- Carries 5 N m at up to 2,200 rpm from an excavator's main pump to the small pump behind it.
- Datum: the large end of a 45° cone, 16 mm across, on the small pump's shaft; z toward the main pump.
- Small pump's shaft: male spline JIS D2001 15 × 10 × 1.25 from z = 10.5 to 20.5, tips 14.75 mm across, teeth 0.1 mm thinner than the spaces of the standard.
- Main pump's shaft: the same spline, starting at z = 21.25 and ending at a 20 mm shoulder at z = 31.75.
- A retaining ring with a 23.6 mm bore ends at z = −0.75; above it the part turns in a 28 mm bore.
- The shafts are not exactly in line, and neither may be pushed endwise.
- Runs in oil. 5,000 a year.

Two male shafts that are slightly out of line call for a loose sleeve, driven through its spline flanks. One spline section runs right through, so a broach can cut it in a pass. Its 15 mm outer diameter clears the 14.75 mm shaft tips, and 0.25 mm radii ease the corners of the roots.

The length is 31 mm. The foot rests on the cone, and the far end stays 1 mm short of the main pump's shoulder, so the sleeve is trapped but never clamped. Both mouths are countersunk to 16.5 mm at 90°, so it seats either way up.

About 7.5 mm of full flank is left on the main pump's shaft, and 5 N m loads it to 9 MPa. An outside diameter of 21.6 mm leaves 3.3 mm of wall over the spline and 3.2 mm to the bore around it.

42CrMo4 bar is turned, broached, hardened against flank wear, and blackened.

The model, in FreeCAD:

```python
"""Coupling sleeve. Its foot is at z = 0 here, which is z = -0.25 from the brief's datum."""

from math import acos, cos, pi, radians, sin, sqrt, tan

import FreeCAD as App
import Part
from FreeCAD import Vector

PRESSURE_ANGLE = 20
LEAD = 0.5
SPLINE_SIZE = 15
SPLINE_TEETH = 10
SPLINE_MODULE = 1.25
SPLINE_SHIFT = 0.8
SLEEVE_D, SLEEVE_BORE = 21.6, SPLINE_SIZE - 2 * SPLINE_MODULE
SLEEVE_L = 31
SLEEVE_MOUTH = 16.5
SLEEVE_ROOT_R = 0.25


def toothed(module, teeth, shift, backlash, root_d, tip_d, corner_r):
    """An involute outline with a tooth on +x; a root under the base circle is fully rounded."""
    angle = radians(PRESSURE_ANGLE)
    thickness = module * (pi / 2 + 2 * shift * tan(angle)) - backlash
    base, root, tip = module * teeth / 2 * cos(angle), root_d / 2, tip_d / 2
    start = max(base + 0.02, root)

    def involute(a):
        return tan(a) - a

    def at(r, a):
        return Vector(r * cos(a), r * sin(a), 0)

    def half_angle(r):
        return thickness / module / teeth + involute(angle) - involute(acos(base / r))

    def spline(points):
        curve = Part.BSplineCurve()
        curve.interpolate(points)
        return curve.toShape()

    def arc(a, b, c):
        return Part.Arc(a, b, c).toShape()

    # An involute's parallel is the same involute turned by distance / base,
    # which gives the centre of the corner rounding and its end on the flank.
    centre_r = tip - corner_r
    centre_a = half_angle(centre_r) - corner_r / base
    end = sqrt(base**2 + (sqrt(centre_r**2 - base**2) + corner_r) ** 2)

    def corner(turn, side):
        centre = at(centre_r, turn + side * centre_a)
        on_flank = at(end, turn + side * half_angle(end))
        on_tip = at(tip, turn + side * centre_a)
        middle = (on_flank - centre) + (on_tip - centre)
        middle.normalize()
        return arc(on_flank, centre + middle * corner_r, on_tip)

    radii = [start + (end - start) * (i / 5) ** 2 for i in range(6)]
    flank = [(r, half_angle(r)) for r in radii]
    edges = []
    for turn in (2 * pi * i / teeth for i in range(teeth)):
        edges += [
            spline([at(r, turn - a) for r, a in flank]),
            corner(turn, -1),
            arc(at(tip, turn - centre_a), at(tip, turn), at(tip, turn + centre_a)),
            corner(turn, 1),
            spline([at(r, turn + a) for r, a in flank]),
            arc(
                at(start, turn + flank[0][1]),
                at(root, turn + pi / teeth),
                at(start, turn + 2 * pi / teeth - flank[0][1]),
            ),
        ]
    return Part.Face(Part.Wire(edges))


def sleeve_outline():
    return toothed(SPLINE_MODULE, SPLINE_TEETH, SPLINE_SHIFT, 0, SLEEVE_BORE, SPLINE_SIZE, SLEEVE_ROOT_R)


sleeve = Part.makeCylinder(SLEEVE_D / 2, SLEEVE_L)
sleeve = sleeve.makeChamfer(LEAD, [e for e in sleeve.Edges if isinstance(e.Curve, Part.Circle)])
sleeve = sleeve.cut(sleeve_outline().extrude(Vector(0, 0, SLEEVE_L)))
for z, direction in ((0, 1), (SLEEVE_L, -1)):
    mouth = Part.makeCone(SLEEVE_MOUTH / 2, 0, SLEEVE_MOUTH / 2, Vector(0, 0, z), Vector(0, 0, direction))
    sleeve = sleeve.cut(mouth)

result = sleeve
Part.show(result)
```
